Close the rear bearing of a robot's inner wrist shaft. The bearing is a 6004 (20 x 42 x 12) that slides into a 42 mm bore in a 20 mm steel plate. Measured inward from the plate's outer face, the bearing lies from 4 to 16 mm deep. The shaft ends flush with it and turns at up to 1,340 rpm.

A mitre gear at the far end pushes the shaft outward with up to 900 N, and your part must take this from the bearing's outer ring. The ring should have about 0.1 mm of axial play, so that it is never clamped. Grease fills the space behind and must stay in; the joint may take liquid sealant.

Two motor bodies stand on the same face, 49 mm to each side of the shaft's axis. We build 150 robots a year, with one of these in each.

The outer ring stands 4 mm below the plate's face, so a 3.9 mm spigot leaves the 0.1 mm of play. Ordinary limits, 0.1 mm on the spigot's length and 0.2 mm on the 16 mm depth of the bearing's seat, could use this up and clamp the ring. Both must be held to ±0.04 mm, which leaves at least 0.02 mm, as the bearing is never over 12 mm wide. The spigot is 41.94 mm across and centres the part in the bearing's own bore.

Only the outer ring may be touched. A relief 34 mm across and 2 mm deep keeps the spigot off the inner ring and the shaft's end. There is no hole in the middle, so no shaft seal is needed.

The flange is 78 mm across, which leaves 10 mm to each motor, and 10 mm thick. Three M6 screws on a 30 mm radius share 900 N, or 300 N each. They leave 6 mm of plate between thread and bore, and their 10 mm grip is long enough to stay tight.

The piece is round with every working face on one axis, so it is turned from C45 bar and then drilled in a jig.

CAD program (CadQuery, mm):

```python
"""Bearing cap. The plate's outer face is z = 0, and z points outward, away from the bearing."""

import cadquery as cq

LEAD_IN = 0.5  # chamfer on turned edges
SEAT_LEAD_IN = 0.8  # chamfer at the mouth of a bored seat
SLIP = 0.04  # a shaft that slides in is this much under its bore
CLEARANCE = {3: 3.4, 4: 4.5, 5: 5.5, 6: 6.6, 8: 9, 10: 11, 12: 13.5, 16: 17.5}


def spigot_for(bore):
    """A spigot's play grows with its size, as in the fit H8/f7."""
    return round(bore - SLIP - bore / 2500, 2)


BEARING_D, BEARING_WIDTH = 42, 12  # 6004
RELIEF = 34  # under the inner ring of a 6004 in a blind seat
RELIEF_DEPTH = 2
MOTOR_PLATE_THICKNESS = 20
PLATE_SHOULDER, CAP_THICKNESS, CAP_PLAY = 4, 10, 0.1
CAP_D = 78
SPIGOT_LENGTH = MOTOR_PLATE_THICKNESS - PLATE_SHOULDER - BEARING_WIDTH - CAP_PLAY

spigot = (
    cq.Workplane("XY")
    .circle(spigot_for(BEARING_D) / 2)
    .extrude(-SPIGOT_LENGTH)
    .faces("<Z")
    .chamfer(LEAD_IN)
)

cap = (
    cq.Workplane("XY")
    .circle(CAP_D / 2)
    .extrude(CAP_THICKNESS)
    .edges("%CIRCLE")
    .chamfer(LEAD_IN)
    .union(spigot)
)

# The holes in the clamped piece
cap = (
    cap.faces(">Z")
    .workplane(origin=(0, 0, CAP_THICKNESS))
    .polarArray(30, 90, 360, 3)
    .hole(CLEARANCE[6])
)

# A round machined seat: a bore with its floor
cap = (
    cap.faces("<Z")
    .workplane(origin=(0, 0, -SPIGOT_LENGTH))
    .hole(RELIEF, RELIEF_DEPTH)
    .faces("<Z")
    .edges(cq.selectors.RadiusNthSelector(0))
    .chamfer(SEAT_LEAD_IN)
)

result = cap
```
